Thirty times a year we fix an upright steel post, 9 mm across, behind a reactor's rear panel. Design what holds it.

Heights are from the bench. The post's axis is 18.5 mm behind the panel's outer face; its foot stands at 32 and its top at 467. The panel is 3 mm thick and has four M4 clearance holes, 9 mm to either side of the post's axis, at heights 34 and 56. Screws come from inside the panel.

The post carries an infrared sensor that must stay aimed, so it may not rock or turn. Someone will knock it: reckon with 20 N at the top, from any side. It should come out for packing with a hex key. Keep above 15 so that leads can pass below.

The knock governs. About the screws it makes 20 N x 422 mm = 8.4 N m; shared by two pairs 22 mm apart, that is some 190 N a screw, easy for M4 in aluminium. The threads are 9 mm deep, in blind holes to either side of the bore.

A solid block of 6061, 28 mm wide and 35 mm high, holds the post more stiffly than a bent bracket would. The bore is 9.05 mm, only 0.05 mm over the post, and 30 mm deep to resist rocking. It ends in a 5 mm floor at height 32, so the post always returns to its height.

Two M4 set screws from behind, 16 mm apart, press the post against the bore's front. They stop it turning and come loose with a hex key. Behind the bore 6 mm of metal gives them thread.

The block is milled from above, with its rear corners bevelled 5 mm, then anodised black.

The part in build123d (millimetres):

```python
"""Post holder."""

from math import isclose
from build123d import *

LEAD_IN = 0.5
BASE_D = 265
OVERHANG = 12.5
PANEL_Y = BASE_D / 2 - OVERHANG
STAND_AT = (133, 138.5, 384.5)
STAND_Z = 32
HOLDER_W, HOLDER_BACK, HOLDER_Z, HOLDER_TOP, HOLDER_BEVEL, HOLDER_BORE = 28, 149, 27, 62, 5, 9.05
HOLDER_HOLES = [(x, z) for z in (34, 56) for x in (-9, 9)]
HOLDER_DRILL = 12
HOLDER_THREAD = 9
HOLDER_SCREW_Z = (39, 55)
Y = Vector(0, 1, 0)
Z = Vector(0, 0, 1)
ON_FACE = (Align.CENTER, Align.CENTER, Align.MIN)
DRILL_POINT = 0.3  # height of a 118 degree point, in diameters


def outline(plane, *corners):
    """A face through corners (u, v), or (u, v, radius) for a rounded one."""
    with BuildSketch(plane) as sketch:
        Polygon(*[c[:2] for c in corners], align=None)
        for u, v, radius in [c for c in corners if len(c) == 3]:
            fillet(sketch.vertices().sort_by_distance((u, v, 0))[0], radius)
    return sketch.sketch


def half_section(*corners):
    """The (r, z) section of a turned piece."""
    return outline(Plane.XZ, *corners)


def bar(d, z0, z1, edge=0):
    """A round length along z, with both edges broken."""
    with BuildPart() as p:
        with Locations((0, 0, z0)):
            Cylinder(d / 2, z1 - z0, align=ON_FACE)
        if edge:
            chamfer(p.edges().filter_by(GeomType.CIRCLE), edge)
    return p.part


def toward(at, way, x=None):
    """The place whose z axis starts at a point and runs along a direction."""
    return Location(Plane(origin=at, z_dir=way, x_dir=x))


def drilled(at, way, d, depth, tap=0, tap_depth=0):
    """What a drill takes out, point included, and a tap after it."""
    mouth = [(tap / 2, 0), (tap / 2, tap_depth), (d / 2, tap_depth)] if tap else [(d / 2, 0)]
    with BuildPart() as p:
        revolve(half_section((0, 0), *mouth, (d / 2, depth), (0, depth + DRILL_POINT * d)), Axis.Z)
    return toward(at, way) * p.part


def bored(at, way, d, depth):
    """A hole with a flat end, or one that goes through."""
    return toward(at, way) * bar(d, 0, depth)


def rims(piece, *circles):
    """The round edges about z at each (diameter, height)."""
    return [edge for edge in piece.edges().filter_by(GeomType.CIRCLE) for d, z in circles
            if isclose(2 * edge.radius, d) and edge.arc_center == Z * z]


HOLDER_FRONT = PANEL_Y - STAND_AT[1]
HOLDER_REAR = HOLDER_BACK - STAND_AT[1]
HOLDER_OUTLINE = [(-HOLDER_W / 2, HOLDER_FRONT), (-HOLDER_W / 2, HOLDER_REAR - HOLDER_BEVEL), (HOLDER_BEVEL - HOLDER_W / 2, HOLDER_REAR),
                  (HOLDER_W / 2 - HOLDER_BEVEL, HOLDER_REAR), (HOLDER_W / 2, HOLDER_REAR - HOLDER_BEVEL), (HOLDER_W / 2, HOLDER_FRONT)]

# Screwed to the rear panel; the post stands on the floor of its bore
with BuildPart() as p:
    extrude(outline(Plane.XY.offset(HOLDER_Z), *HOLDER_OUTLINE), HOLDER_TOP - HOLDER_Z, dir=Z)
    add(bar(HOLDER_BORE, STAND_Z, HOLDER_TOP), mode=Mode.SUBTRACT)
    chamfer(rims(p, (HOLDER_BORE, HOLDER_TOP)), LEAD_IN)
    add([bored((0, 0, z), Y, 4, HOLDER_REAR) for z in HOLDER_SCREW_Z], mode=Mode.SUBTRACT)
    add([drilled((x, HOLDER_FRONT, z), Y, 3.3, HOLDER_DRILL, 4, HOLDER_THREAD) for x, z in HOLDER_HOLES], mode=Mode.SUBTRACT)

result = p.part
```
